To stop a micro helicopter from spinning under its main rotor, a small propeller at the tail must push 0.04 N in the hover and 0.07 N at full throttle, toward its own motor. The motor's 0.8 mm shaft stands 4.5 mm out of its face, behind a boss 0.5 mm high; at 22,300 rpm it gives 0.3 mN m steadily and 0.5 mN m at its peak. Seen from the shaft's free end, it turns anticlockwise. The main rotor's tips pass 34.9 mm ahead of the shaft's axis and 29 mm above it. Make 50,000 a year, for indoor use, with the odd brush against a curtain.

A large disc needs less power, but must stay clear of the main rotor. At 42 mm across, 14 mm remain fore and aft. Ideal power for 0.07 N is then 0.32 W, and the motor's peak is 0.0005 × 2,335 = 1.2 W, so even a poor small propeller should manage; the thrust is to be tested.

Two blades in nylon, 0.6 mm thick and cambered, are moulded in one piece with the hub. Their pitch falls from about 21° near the hub to 8° at the tip, and the chord is widest, 7 mm, at a little over half the radius. Nylon bends when it meets a curtain.

The thrust acts toward the motor, so it can help to hold the propeller on. I make the bore blind: it is 3.6 mm deep and 0.78 mm wide, and the thrust presses its floor onto the shaft's end. The press fit only has to carry the torque.

The model, in FreeCAD:

```python
"""Tail propeller. Turns about Z, clockwise seen from +Z, and pulls toward +Z, where the motor is.

The origin is the hub's middle, 3.1 mm from the motor's face. TAIL_FACE_Y and PROP_Y are the places of that face
and of the origin along the shaft, counted toward +Z from the helicopter's middle plane.
"""

import FreeCAD as App
import Part
from FreeCAD import Vector

PILOT_PRESS = 0.02
LEAD_IN = 0.3
TAIL_MOTOR = dict(d=6, length=15, shaft=0.8, out=4.5, nose=2.2)  # coreless 615
TAIL_FACE_Y = -5.5
PROP_HUB_D = 3
PROP_HUB_LENGTH = 4.4
PROP_Y = -8.6
PROP_THICK = 0.6
PROP_ROWS = [(0.9, -0.9, 0.9, 0.4, -0.4), (3, -1.6, 1.8, 0.6, -0.7), (7, -3.1, 3.7, 0.9, -1.1), (12, -3.2, 3.8, 0.7, -0.9), (17, -2.6, 3.1, 0.5, -0.6), (21, -1.9, 2.3, 0.3, -0.3)]  # radius, leading and trailing edge across, and their heights
CAMBER = 0.07


def wing_camber(x, lead, trail, lead_z, trail_z, thick):
    """Three points on the middle line of a wing section; a thick root is flat."""
    bow = CAMBER * (trail - lead) if thick < 1.4 else 0.01
    return [Vector(x, lead, lead_z), Vector(x, (lead + trail) / 2, (lead_z + trail_z) / 2 + bow), Vector(x, trail, trail_z)]


def spline(points):
    """A smooth edge through the points."""
    curve = Part.BSplineCurve()
    curve.interpolate(points)
    return curve.toShape()


def wing_section(*row):
    """The outline of a cambered plate across X."""
    top, under = ([point + Vector(0, 0, way * row[-1] / 2) for point in wing_camber(*row)] for way in (1, -1))
    return Part.Wire([spline(top), Part.makeLine(top[2], under[2]), spline(under[::-1]), Part.makeLine(under[0], top[0])])


def lead_in(d, mouth, inward, size=LEAD_IN):
    """The chamfer at the mouth of a seat, as a body to cut away."""
    return Part.makeCone(d / 2 + size, d / 2, size, mouth, inward)


blade = Part.makeLoft([wing_section(*row, PROP_THICK) for row in PROP_ROWS], True, False, False, 8)

propeller = Part.makeCylinder(PROP_HUB_D / 2, PROP_HUB_LENGTH, Vector(0, 0, -PROP_HUB_LENGTH / 2))
propeller = propeller.makeFillet(0.8, [e for e in propeller.Edges if e.BoundBox.ZMax < -PROP_HUB_LENGTH / 2 + 0.01])
propeller = propeller.fuse([blade, blade.rotated(Vector(0, 0, 0), Vector(0, 0, 1), 180)]).removeSplitter()

# blind: the thrust presses its floor onto the shaft
floor = Vector(0, 0, TAIL_FACE_Y - TAIL_MOTOR["out"] - PROP_Y)
propeller = propeller.cut(Part.makeCylinder((TAIL_MOTOR["shaft"] - PILOT_PRESS) / 2, PROP_HUB_LENGTH, floor))
propeller = propeller.cut(lead_in(TAIL_MOTOR["shaft"] - PILOT_PRESS, Vector(0, 0, PROP_HUB_LENGTH / 2), Vector(0, 0, -1)))

result = propeller
Part.show(result)
```
